- One wheel design for three places on a pool cleaner, two of them driven: 60,000 a year.
- Datum: axle line, with z = 0 at the rim's inner edge, outward positive.
- Two R8 bearings, 28.575 × 6.35 with plastic races, at z −2 to 4.35 and 8 to 14.35. A retaining screw's head, 26 across, starts at z 16.35.
- Steel pinion: 10 teeth, module 1, shift +0.3, 12.6 across, 55 from the axle, z 6.5 to 14.5. The wheel turns 12 times slower, with up to 1.2 N m.
- A stretched band wraps the rim; its channel is 19.6 wide, with its floor at radius 76.1 to 76.3 before stretching.
- A fixed guard's baffle, radius 62.9, reaches in to z 5.
- Load 31 N, 30 rpm, in sandy chlorinated water and sun.

A ratio of 12 at 55 mm centres means an internal ring of 120 teeth. I mould it in one piece with the wheel, in UV-stabilised acetal, which runs on steel without grease. At 1.2 N m a tooth takes 1200/60 = 20 N. Over 7.1 mm of shared width, with a form factor of 0.5, that is about 6 MPa.

The tooth roots lie at 61.9 mm and the pinion reaches 61.3, which leaves 0.6 mm for fine sand. Inboard of the teeth, a skirt of 63.5 mm radius clears the baffle by 0.6.

The rim is 77 mm in radius, so the band stretches over it, and 19 wide to sit between its lips. The face is 3.6 mm thick, with 2.1 mm ribs behind it. The hub's 24 ribs end at 46 mm, clear of the pinion at 48.7.

The bearing seats are 28.8 mm bores with six ribs at 28.4, which crush and centre a bearing without pinching its race.

CAD program (CadQuery, mm):

```python
"""Large wheel."""

import math
import cadquery as cq

DRAFT = 1.0
FINE_DRAFT = 0.6
RIB_FILLET = 1
AXLE_Z = 80
TREAD = 3
WHEEL_R = AXLE_Z - TREAD
WHEEL_W = 19
WHEEL_WALL = 3.6
RIB_T = 2.1
RIB_R = 46
RIB_Z = 2.4
HUB_RIBS = 24
RIM_RIBS = 36
SWIRL_H = 0.6
LARGE_BLADE = [(-17, 54), (15, 55), (43, 36), (31, 19), (13, 12), (5, 37)]  # corners, with a point of each arc between them
SMALL_BLADE = [(54, 15), (56, 1), (55, -13), (42, -16), (28, -10), (45, -1)]
BEARING_W = 6.35
SEAT_D = 28.8
SHOULDER_D = 25
HUB_D = 35
CRUSH_D, CRUSH_R, CRUSH_RIBS = 28.4, 1.5, 6  # ribs in a bearing's seat: the circle of their crests, their radius, their number
INNER_BEARING = -2
OUTER_BEARING = 8
SKIRT_R = 63.5
SKIRT_WALL = 2.2
MODULE = 1
RING_TEETH = 120
SHIFT = 0.3
PRESSURE_ANGLE = 20
RING_BACKLASH = 0.35
RING_ADDENDUM = 1
RING_DEDENDUM = 1.6
GEAR_W = 8


def slope(degrees):
    return math.tan(math.radians(degrees))


def polar(radius, degrees):
    return radius * math.cos(math.radians(degrees)), radius * math.sin(math.radians(degrees))


def level(z):
    return cq.Workplane("XY", origin=(0, 0, z))


def turn(corners):
    """Revolves (radius, height) corners about the Z axis; a third number rounds that corner."""
    profile = cq.Sketch().polygon([c[:2] for c in [*corners, corners[0]]])
    for c in corners:
        if len(c) > 2:
            profile = profile.reset().vertices(cq.NearestToPointSelector((c[0], c[1], 0))).fillet(c[2])
    return cq.Workplane("XZ").placeSketch(profile.reset()).revolve(360, (0, 0, 0), (0, 1, 0))


def pin(z, d, height, draft=0):
    """A round boss or hole, d across at its start, that narrows by the draft."""
    return turn([(0, z), (d / 2, z), (d / 2 - abs(height) * slope(draft), z + height), (0, z + height)])


def bearing_seat(z, depth):
    """A clear bore for an R8 bearing. Its ribs crush and centre the bearing, however the moulding shrinks, without pinching the plastic race."""
    ribs = (
        level(z)
        .polarArray(CRUSH_D / 2 + CRUSH_R, 180 / CRUSH_RIBS, 360, CRUSH_RIBS)
        .circle(CRUSH_R)
        .extrude(depth)
    )
    bore = level(z).circle(SEAT_D / 2).extrude(depth).cut(ribs)
    end = z + math.copysign(0.9, depth)
    return bore.union(turn([(0, z), (SEAT_D / 2 + 0.3, z), (CRUSH_D / 2 - 0.1, end), (0, end)]))


def involute(radius, teeth, thickness):
    """Half the angle that a tooth fills at a radius, from its thickness on the pitch circle."""
    pitch_r, pressure = MODULE * teeth / 2, math.radians(PRESSURE_ANGLE)
    roll = math.acos(min(pitch_r * math.cos(pressure) / radius, 1))
    return math.degrees(thickness / 2 / pitch_r + math.tan(pressure) - pressure - math.tan(roll) + roll)


TOOTH = MODULE * (math.pi / 2 + 2 * SHIFT * slope(PRESSURE_ANGLE))
RING_TIP_R, RING_ROOT_R = MODULE * (RING_TEETH / 2 + SHIFT - RING_ADDENDUM), MODULE * (RING_TEETH / 2 + SHIFT + RING_DEDENDUM)


def blade(points):
    return (
        level(WHEEL_W)
        .moveTo(*points[0])
        .threePointArc(points[1], points[2])
        .threePointArc(points[3], points[4])
        .threePointArc(points[5], points[0])
        .close()
        .extrude(SWIRL_H)
    )


def pocket_section(count, inner, outer, z, inset):
    """The rounded outline of a pocket at a height, drawn in by the inset on every side."""
    side, radius = 180 / count, RIB_FILLET + 0.2 - inset
    inner, outer = inner + inset, outer - inset

    def corner(centre_r, facing):
        """The start, middle and end of a corner's arc, from the ring's edge to the rib."""
        angle = side - math.degrees(math.asin((RIB_T / 2 + inset + radius) / centre_r))
        x, y = polar(centre_r, angle)
        start, end = angle + facing, side + 90
        return [(x + dx, y + dy) for dx, dy in (polar(radius, a) for a in (start, (start + end) / 2, end))]

    far, near = corner(outer - radius, 0), corner(inner + radius, 180)
    far_mirrored, near_mirrored = ([(x, -y) for x, y in points] for points in (far, near))
    return (
        level(z)
        .moveTo(*far_mirrored[0])
        .threePointArc((outer, 0), far[0])
        .threePointArc(far[1], far[2])
        .lineTo(*near[2])
        .threePointArc(near[1], near[0])
        .threePointArc((inner, 0), near_mirrored[0])
        .threePointArc(near_mirrored[1], near_mirrored[2])
        .lineTo(*far_mirrored[2])
        .threePointArc(far_mirrored[1], far_mirrored[0])
        .close()
        .val()
    )


def wheel_pockets(count, inner, outer, mouth, floor):
    """They core out a ring behind a wheel's face, and leave radial ribs between them."""
    sections = [
        pocket_section(count, inner, outer, mouth, 0),
        pocket_section(count, inner, outer, floor, (floor - mouth) * slope(FINE_DRAFT)),
    ]
    pocket = (
        cq.Workplane(obj=cq.Solid.makeLoft(sections, True))
        .faces(">Z")
        .edges()
        .fillet(RIB_FILLET - 0.2)
        .val()
    )
    return (
        cq.Workplane("XY")
        .polarArray(0, 180 / count, 360, count)
        .eachpoint(lambda place: pocket.moved(place), True)
    )


back, crown, hub = WHEEL_W - WHEEL_WALL, WHEEL_W / 2 * slope(FINE_DRAFT), HUB_D / 2
gaps = [polar(r, 360 * k / RING_TEETH + side * involute(r, RING_TEETH, TOOTH + RING_BACKLASH))
        for k in range(RING_TEETH) for r, side in ((RING_TIP_R, -1), (RING_ROOT_R, -1), (RING_ROOT_R, 1), (RING_TIP_R, 1))]

# fine sand drops out of the ring gear's teeth into the wider skirt
ring_gear = level(back - GEAR_W).circle(SKIRT_R + 1).polyline(gaps).close().extrude(GEAR_W + 1)
ring_gear = ring_gear.union(
    turn([(RING_ROOT_R - 1, back + 0.3), (RING_ROOT_R + 0.3, back - 1), (RING_ROOT_R + 0.3, back + 0.3)])
)  # the gaps run out in a chamfer

# the rim is drafted both ways from its middle
wheel = turn([
    (0, WHEEL_W), (WHEEL_R - crown, WHEEL_W, 1), (WHEEL_R, WHEEL_W / 2), (WHEEL_R - crown, 0, 0.6),
    (SKIRT_R + 0.5, 0), (SKIRT_R + 0.1, 0.5), (SKIRT_R - 0.1, back),
    (RIB_R + 0.2, back, RIB_FILLET), (RIB_R, RIB_Z), (hub, RIB_Z, 0.5), (hub - 0.1, INNER_BEARING), (0, INNER_BEARING),
])

# the hub's bore, with a seat for a bearing on each side of a shoulder; the wheel screw shuts the bearings in
mouth = OUTER_BEARING + BEARING_W + 0.6
wheel = (
    wheel
    .cut(pin(OUTER_BEARING, SHOULDER_D, INNER_BEARING - OUTER_BEARING, DRAFT))
    .cut(pin(mouth, SEAT_D + 0.6, WHEEL_W - mouth, -DRAFT))
    .cut(bearing_seat(INNER_BEARING, BEARING_W))
    .cut(bearing_seat(mouth, OUTER_BEARING - mouth))
)

wheel = wheel.cut(wheel_pockets(HUB_RIBS, hub + 0.6, RIB_R + 4, RIB_Z - 1, back))
wheel = wheel.cut(wheel_pockets(RIM_RIBS, SKIRT_R + SKIRT_WALL, WHEEL_R - WHEEL_WALL + 0.2, 0, back))  # their ribs tie the rim to the ring gear

for angle in (0, 120, 240):
    for points in (LARGE_BLADE, SMALL_BLADE):
        wheel = wheel.union(blade(points).rotate((0, 0, 0), (0, 0, 1), angle))

result = wheel.union(ring_gear)
```
